This block slides along two rods and pushes a syringe's plunger, whose axis lies 17 to 32.5 mm above the lead screw; thrust is 157 N running and up to 300 N in a stall. With the screw axis as datum, the 10 mm screw passes through, and the 6 mm rods lie level with it at ±30 mm in pressed-in bushes, 8 mm outside and 6 mm long. A 13 mm half-nut spindle, slotted to let the front rod through, crosses from the front to 10 mm behind the axis, moves 3 mm inwards against a spring 8 mm across and 14 mm long, and has a 15.5 mm button that must stop on the block's front 42 mm out. A thumb-rest retainer sits on top, 35 mm above the axis, under one knob with a 10 mm M4 stud; the wet deck is 12.5 mm below the axis, length is limited to 30 mm, and 1,000 are made a year.

Because the plunger is pushed well above the screw, the block tries to tip, and the distance between bushes resists it. At 25.5 mm long, with a bush at each end, the bushes' middles are 19.5 mm apart. A stall then loads each with up to 300 × 32.5 / 19.5 / 2 = 250 N, about 7 MPa on a 6 × 6 mm bearing area.

I mill it from 6061 aluminium, which keeps the mass moved by hand low, and anodise it.

- The spindle's 13 mm bore runs from the front to 15 mm behind the axis, which leaves room for the 3 mm stroke. A 9 mm bore continues behind it and seats the spring.
- The front face round that bore is the button's stop.
- The screw hole is 11 mm, 0.5 mm clear all round.
- The underside stays 2.5 mm above the deck, so it doesn't drag through a spill.
- The outer end edges have 1.2 mm chamfers, since fingers push here.

The model, in FreeCAD:

```python
"""Pusher. z = 0 lies 12 mm below the screw's axis, 0.5 mm above the deck; +Y points to the rear."""

import FreeCAD as App
import Part
from FreeCAD import Vector

DEPTH = 84
AXIS_H = 12
EDGE_R = 5
PUSHER_L = 25.5
PUSHER_H = 47
PUSHER_GAP = 2
PUSHER_CHAMFER = 1.2
ROD_Y = 30
BUSH_D = 8
SCREW_HOLE = 11
TAP_DEPTH = 11
NUT_D = 13
NUT_Y = (-45, 10)
NUT_BORE_Y = 15
NUT_SPRING_L = 14
NUT_SPRING_BORE = 9

X = Vector(1, 0, 0)
Y = Vector(0, 1, 0)

block = Part.makeBox(PUSHER_L, DEPTH, PUSHER_H - PUSHER_GAP, Vector(-PUSHER_L / 2, -DEPTH / 2, PUSHER_GAP))

top_edges = [
    e for e in block.Edges
    if e.CenterOfMass.z > PUSHER_H - 0.01 and abs(e.CenterOfMass.y) > DEPTH / 2 - 0.01
]
block = block.makeFillet(EDGE_R, top_edges)

end_edges = [e for e in block.Edges if abs(e.CenterOfMass.x) > PUSHER_L / 2 - 0.01]
block = block.makeChamfer(PUSHER_CHAMFER, end_edges)

holes = [
    Part.makeCylinder(diameter / 2, PUSHER_L + 2, Vector(-PUSHER_L / 2 - 1, y, AXIS_H), X)
    for y, diameter in ((-ROD_Y, BUSH_D), (ROD_Y, BUSH_D), (0, SCREW_HOLE))
]
nut_start = Vector(0, -DEPTH / 2, AXIS_H)
holes.append(Part.makeCylinder(NUT_D / 2, DEPTH / 2 + NUT_BORE_Y, nut_start, Y))
holes.append(Part.makeCylinder(NUT_SPRING_BORE / 2, DEPTH / 2 + NUT_Y[1] + NUT_SPRING_L, nut_start, Y))
holes.append(Part.makeCylinder(2, TAP_DEPTH, Vector(0, 0, PUSHER_H - TAP_DEPTH)))

for hole in holes:
    block = block.cut(hole)

result = block.removeSplitter()
Part.show(result)
```
